- One side of the fork that carries a robot wrist under water; the same piece must serve on both sides.
- Datum: wrist centre; x toward the hand, z along the yaw axis.
- Wrist block turns inside, up to z = 32. The head of its 12 mm trunnion starts at z = 44.
- The trunnion runs in a plastic bush, 16 mm outside, with a flange 22 x 0.8 on the outer face.
- Forearm: flat face at x = -56, drilled to suit this part.
- On one side a phosphor bronze gear sits on the inner face, with two M3 threads at y = ±12.5. On the other side a stuck-on code ring does, 28 inside and 39 outside.
- Up to 27 N m at the forearm's face, in the cheek's plane. It comes from the forearm's roll drive, 37 N m at its peak, when the hand is held fast: the two cheeks, 76 mm apart, take 37 / 0.076 = 487 N each, 56 mm from that face.
- The hand's straps swing close by, so keep it under 50 mm wide.
- Sea water. Eight a year.

The code ring needs a flat of 39 mm and the straps want a narrow fork, so the cheek is 42 mm wide with a round end. It fills z = 33 to 43: 1 mm clear of the block inside and 1 mm short of the trunnion's head, which leaves room for the bush's flange.

It is milled from 6061-T6 plate, and the 16 mm seat is bored, since the bush's fit depends on it. Bronze eats bare aluminium in sea water, so the cheek is painted, the gear is set on it with an insulating compound, and a zinc anode sits close by on the forearm. Two counterbored holes for the gear's screws are in every piece. They cost little, and one part then serves both sides. Their heads sink 5 mm and so lie below the bush's flange.

Two M4 threads, 12 mm deep and 24 mm apart, enter the end face in the middle of the thickness. At 27 N m one screw pulls with 27 / 0.024 = 1125 N, or 128 MPa, where an A4-80 screw yields at 600. The plate itself is hardly loaded; ring, bush and threads set its size.

The model, in CadQuery:

```python
"""Fork cheek, about the wrist's centre, as it lies on the +z side."""

import math
import cadquery as cq

FORE_L = 240
DRUM_X1 = 184
FORK_Z, FORK_T, FORK_W, FORK_BOLT = 33, 10, 42, 12
YAW_GEAR_PCD = 25
PITCHES = {2: 0.4, 2.5: 0.45, 3: 0.5, 4: 0.7, 5: 0.8, 6: 1, 8: 1.25, 12: 1.75}
CORES = {2: 1.6, 2.5: 2.05, 3: 2.5, 4: 3.3, 5: 4.2, 6: 5, 8: 6.8, 12: 10.2}
CLEAR = {2.5: 2.9, 3: 3.4, 4: 4.5, 5: 5.5, 6: 6.6, 8: 9}
COUNTERBORES = {3: 6.5, 4: 8, 5: 10, 6: 11, 8: 15}
RUN_OUT = 3  # pitches that a tap drill goes past its thread


def tap(point, m, depth, run_out=RUN_OUT):
    """A blind thread along +x, with the tap drill's run-out and point."""
    core, deep = CORES[m] / 2, depth + run_out * PITCHES[m]
    return (
        cq.Workplane("XY", origin=point)
        .polyline([(0, 0), (0, m / 2), (depth, m / 2), (depth, core), (deep, core), (deep + core * math.tan(math.radians(31)), 0)])
        .close()
        .revolve(360, (0, 0), (1, 0))
    )


root = DRUM_X1 - FORE_L

piece = (
    cq.Workplane("XY", origin=(0, 0, FORK_Z))
    .moveTo(0, -FORK_W / 2)
    .threePointArc((FORK_W / 2, 0), (0, FORK_W / 2))
    .lineTo(root, FORK_W / 2)
    .lineTo(root, -FORK_W / 2)
    .close()
    .extrude(FORK_T)
    .faces(">Z")
    .workplane(origin=(0, 0, 0))
    .hole(16)
    .pushPoints([(0, -YAW_GEAR_PCD / 2), (0, YAW_GEAR_PCD / 2)])
    .cboreHole(CLEAR[3], COUNTERBORES[3], 5)
)
for y in (-FORK_BOLT, FORK_BOLT):
    piece = piece.cut(tap((root, y, FORK_Z + FORK_T / 2), 4, 12))

result = piece
```
